- Pin of an elbow joint: two flat brass rings lie one on the other, and the upper must turn while the lower stays fast.
- Datum: the plane where the rings meet.
- Upper ring: 2 mm thick, 8.5 mm bore, 90 degree countersink opening to 9.3 mm at its top. It swings through about 66 degrees and needs 0.01 to 0.11 mm of end play. The countersink's height varies by 0.03 mm either way.
- Lower ring: 2 mm thick, 8.0 mm bore, 90 degree countersink opening to 8.8 mm at its underside.
- Nothing may stand out beyond the rings, which are held between finger and thumb.
- Fitted to polished arms with soldered joints, so without heat.
- 1,000 a year.

Closing an ordinary rivet would squeeze both rings together and the joint would bind. This one has a shoulder. An 8.47 mm journal runs in the upper ring, and a 7.98 mm neck passes through the lower; the step between them, about 0.25 mm wide, lands on the lower ring and takes the closing force.

The neck's end is flared cold into the lower countersink until that ring is tight. This needs a thin, soft wall, so the rivet is turned from C260 tube with a 7.2 mm bore, leaving 0.39 mm at the neck.

The head is a 90 degree cone sunk in the upper ring, flush at 2 mm. It stops 0.06 mm short of the countersink. Cone and shoulder are cut in one finishing pass, within 0.02 mm; with the ring's 0.03 mm that keeps the play between 0.01 and 0.11 mm.

The model, in CadQuery:

```python
"""Hollow rivet."""

import cadquery as cq

EYE_T = 2
EYE_BORE, FAST_BORE, FLARE = 8.5, 8, 0.4
JOURNAL_D, NECK_D, LAND = EYE_BORE - 0.03, FAST_BORE - 0.02, 0.1
END_PLAY = 0.06  # the eye's countersink is held to +-0.03 from its running face, the rivet's cone to +-0.02 from its shoulder
RIVET_BORE = 7.2


def rivet_head():
    """The outline from the rivet's shoulder over its countersunk head into the bore."""
    bore, journal = RIVET_BORE / 2, JOURNAL_D / 2
    head = EYE_BORE / 2 + FLARE - END_PLAY - LAND
    return [(NECK_D / 2, 0), (journal, 0), (journal, EYE_T - LAND - head + journal), (head, EYE_T - LAND), (head, EYE_T),
            (bore + FLARE, EYE_T), (bore, EYE_T - FLARE)]


bore, neck, mouth = RIVET_BORE / 2, NECK_D / 2, FAST_BORE / 2 + FLARE
spread = mouth - neck
rivet = (
    cq.Workplane("XZ")
    .polyline(rivet_head() + [(bore, spread - EYE_T), (bore + spread, -EYE_T), (mouth, -EYE_T), (neck, spread - EYE_T)])
    .close()
    .revolve(360, (0, 0, 0), (0, 1, 0))
)

result = rivet
```
